An aluminium rim, 15.9 thick, runs round the shelf of a cleanroom robot. It has notches 152 long and 16 high, cut right through, and a green LED strip is fixed to its inner face behind them. Each notch needs a window that shows an even bar of light rather than single LEDs, closes the opening against daily wet wiping, and has no visible fastening. We use 1,200 a year.

Distance hides the single LEDs, so the window should not fill the notch. I make it 8 thick and let it stand 0.5 proud of the rim, which leaves 8.4 mm of air between its back and the LEDs. Green opal acrylic does the rest of the spreading.

It measures 151.8 x 15.8, a tenth of a millimetre free all round: enough to push it in, and a thin gap for the adhesive that holds and seals it. The corners are rounded by 1. The outline is flat with straight sides, so it is laser cut from sheet and needs no mould.

CAD program (build123d, mm):

```python
"""Shelf lens."""

from build123d import *

LIGHT_HEIGHT = 16
SHELF_LIGHT = 152


def outline(*corners):
    """A sketch through corners (x, y), or (x, y, radius) where they are rounded."""
    with BuildSketch() as sketch:
        Polygon(*[c[:2] for c in corners], align=None)
        for x, y, *radius in corners:
            if radius and radius[0]:
                fillet(sketch.vertices().sort_by_distance((x, y, 0))[0], radius[0])
    return sketch.sketch


def rectangle(x0, x1, y0, y1, radius=0):
    return outline((x0, y0, radius), (x1, y0, radius), (x1, y1, radius), (x0, y1, radius))


def centred(width, height, radius=0):
    return rectangle(-width / 2, width / 2, -height / 2, height / 2, radius)


HERE = [Location()]


def prism(sketch, low, high, places=HERE, mode=Mode.ADD):
    for place in places:
        extrude(place * Pos(0, 0, low) * sketch, high - low, dir=Plane(place).z_dir, mode=mode)


sketch = centred(SHELF_LIGHT - 0.2, LIGHT_HEIGHT - 0.2, 1)
low = -7.5
high = 0.5

with BuildPart() as flat:
    prism(sketch, low, high)

result = flat.part
```
